Please design the floating middle of a small shaft coupling. It passes torque from a servo to a spindle whose axis may lie up to 0.6 mm to the side.

The servo's half has two opposite dogs, 6.4 wide, that begin 5.1 mm from its axis. The spindle's half has two dogs, 4 wide, that begin 4.5 mm from its axis, a quarter turn from the others. Both pairs run out past a radius of 10 mm and have 1 mm corners at their inner ends. The spindle's dogs widen toward the rim with a 1.5 mm fillet. The disc lies in a round pocket 22.4 mm across, with 2.5 mm between the faces of the two halves.

The servo gives up to 1.4 N m, in both directions; snatching up the robot by an arm can put 2.8 N m through for a moment. The joint positions a robot's head or arm, so play shows. Both halves are aluminium, nobody will grease them, and the coupling should be quiet. We need 120 a year, three per robot.

Sliding dry on aluminium without noise points to acetal. The disc is 2 mm thick, which leaves 0.5 mm free between the halves, and 21 mm across, which lets it shift 0.7 mm in its pocket.

Four slots take the dogs. Each begins 0.6 mm nearer the centre than its dog, so the axes can be that far apart. Each is only 0.03 mm wider than its dog: at about 7.5 mm radius that is some 0.2° of play per pair. Such a fit calls for milling from sheet.

The narrow dogs load it most. Between the rounded corners their flat flanks bear from 5.5 to 8.3 mm from the axis, on about 5.6 mm² each. At 1.4 N m each presses with 1,400 / (2 × 6.9) = 101 N, or 18 MPa. A snatch doubles that to 36 MPa, which acetal bears for a moment. Where those slots meet the rim, their corners are rounded by 1.5 mm to clear the fillets on the dogs.

The part in CadQuery (millimetres):

```python
"""Drive disc. The coupling's middle: it slides one way on the horn's dogs and across that on the spindle's."""

import cadquery as cq

DRIVE_FLOAT, DRIVE_FIT, DRIVE_CORNER = 0.6, 0.03, 1  # how far the axes may be out of line; play of the dogs in the disc
HORN_DOG, SPINDLE_DOG = (6.4, 5.1), (4, 4.5)  # width, and where they begin from the axis
POCKET_CORNER = 1.5
DISC = 2
DISC_D = 21


def dogs(dog, turn, play=0, slide=0):
    """Two dogs of a coupling, opposite each other; with play and slide, their slots."""
    width, start = dog
    middle = start - slide + DISC_D / 2
    return (
        cq.Workplane("XY")
        .pushPoints([(middle, 0), (-middle, 0)])
        .rect(DISC_D, width + play)
        .extrude(DISC)
        .edges("|Z")
        .fillet(DRIVE_CORNER)
        .rotate((0, 0, 0), (0, 0, 1), turn)
    )


def at_spindle_dogs(edge):
    """The corners where the spindle's dogs, or their slots, meet the rim."""
    return abs(edge.Center().x) < SPINDLE_DOG[0] and abs(edge.Center().y) > DISC_D / 2 - 1


result = (
    cq.Workplane("XY")
    .circle(DISC_D / 2)
    .extrude(DISC)
    .cut(dogs(HORN_DOG, 0, DRIVE_FIT, DRIVE_FLOAT))
    .cut(dogs(SPINDLE_DOG, 90, DRIVE_FIT, DRIVE_FLOAT))
    .edges("|Z")
    .filter(at_spindle_dogs)
    .fillet(POCKET_CORNER)
)
```
